Please design the end closure for the controller housing of a prosthetic arm, 40 a year. It is bonded on once, after the circuit board has been slid in, and stays shut; cables are plugged in through it afterwards.

The housing is 27 × 9 mm outside with 1 mm walls and 1.5 mm corners. Take its mouth and its mid-height as datums. The board is 24.6 mm wide, its underside 1 mm below mid-height, and it sticks 1.8 mm out of the mouth. Under it the housing has two ledges with a 22 mm gap between them, over a floor 3.5 mm below mid-height.

Two cable plugs enter endways, centred 1.35 mm above mid-height: a 5-pin one 7.6 mm to one side of the middle, 7.6 mm wide, and an 8-pin one 3 mm to the other side, 10.6 mm wide. Both are about 3 mm high.

Thin walls and close windows call for a fine process, so the cap is printed in resin, end wall down and on supports, as the bead stands 1.2 mm proud of that wall.

It is 3 mm long: a 1 mm end wall and a 2 mm recess, which leaves the board's end 0.2 mm free. The outside continues the housing's 27 × 9 mm section and is rounded by 1.2 mm at the end.

The butt joint alone wouldn't place the cap, so a tongue 21.7 mm wide and 1.9 mm high reaches 1 mm into the housing. It fits between the ledges with 0.15 mm on each side, and passes 0.45 mm under the board.

The windows are 8.2 and 11.2 mm wide and 3.5 mm high, which gives each plug 0.3 mm at either side and leaves a 0.9 mm web between them. The 5-pin opening is too narrow for the 8-pin plug. A bead 23 mm long runs across the end just above both windows.

CAD program (build123d, mm):

```python
"""Controller cap. x runs into the housing, whose mouth is at x = -24.5; z = 0 is its mid-height."""

from build123d import *

THIN_BOARD_T = 0.8
CASE_L, CASE_W, CASE_H, CASE_WALL, END_CAP_L, END_BEAD_D, END_BEAD_Z = 55, 27, 9, 1, 3, 1.2, 3.8
END_SOCKETS = ((7.6, 5), (-3, 8))
MAIN_BOARD, MAIN_BOARD_Z = (52.6, 24.6), -1
PLUG_Z, PLUG_WINDOW_H, PLUG_ROOM = MAIN_BOARD_Z + THIN_BOARD_T + 1.55, 3.5, 2.6  # JST SH plugs are 1 wide for each pin, and this room; their windows are 0.6 wider

with BuildPart() as part:
    with BuildSketch(Plane.YZ.offset(-CASE_L / 2)):
        RectangleRounded(CASE_W, CASE_H, 1.5)
    extrude(amount=END_CAP_L)
    fillet(part.edges().group_by(Axis.X)[0], 1.2)
    chamfer(part.edges().group_by(Axis.X)[-1], 0.3)
    with BuildSketch(Plane.XZ):  # bead along the end, over the plugs
        with Locations((-CASE_L / 2, END_BEAD_Z)):
            SlotOverall(2 * END_BEAD_D, END_BEAD_D)
    extrude(amount=CASE_W / 2 - 2, both=True)
    with BuildSketch(Plane.YZ.offset(-MAIN_BOARD[0] / 2 - 0.2)):
        RectangleRounded(CASE_W - 2 * CASE_WALL, CASE_H - 2 * CASE_WALL, 0.5)
    extrude(amount=END_CAP_L, mode=Mode.SUBTRACT)
    with Locations((-MAIN_BOARD[0] / 2 - 0.2, 0, CASE_WALL + 0.15 - CASE_H / 2)):  # tongue between the ledges
        Box(3, CASE_W - 5.3, 1.9, align=(Align.MIN, Align.CENTER, Align.MIN))
    for y, pins in END_SOCKETS:
        with Locations((-CASE_L / 2, y, PLUG_Z)):
            Box(2 * END_CAP_L, pins + PLUG_ROOM + 0.6, PLUG_WINDOW_H, mode=Mode.SUBTRACT)

result = part.part
```
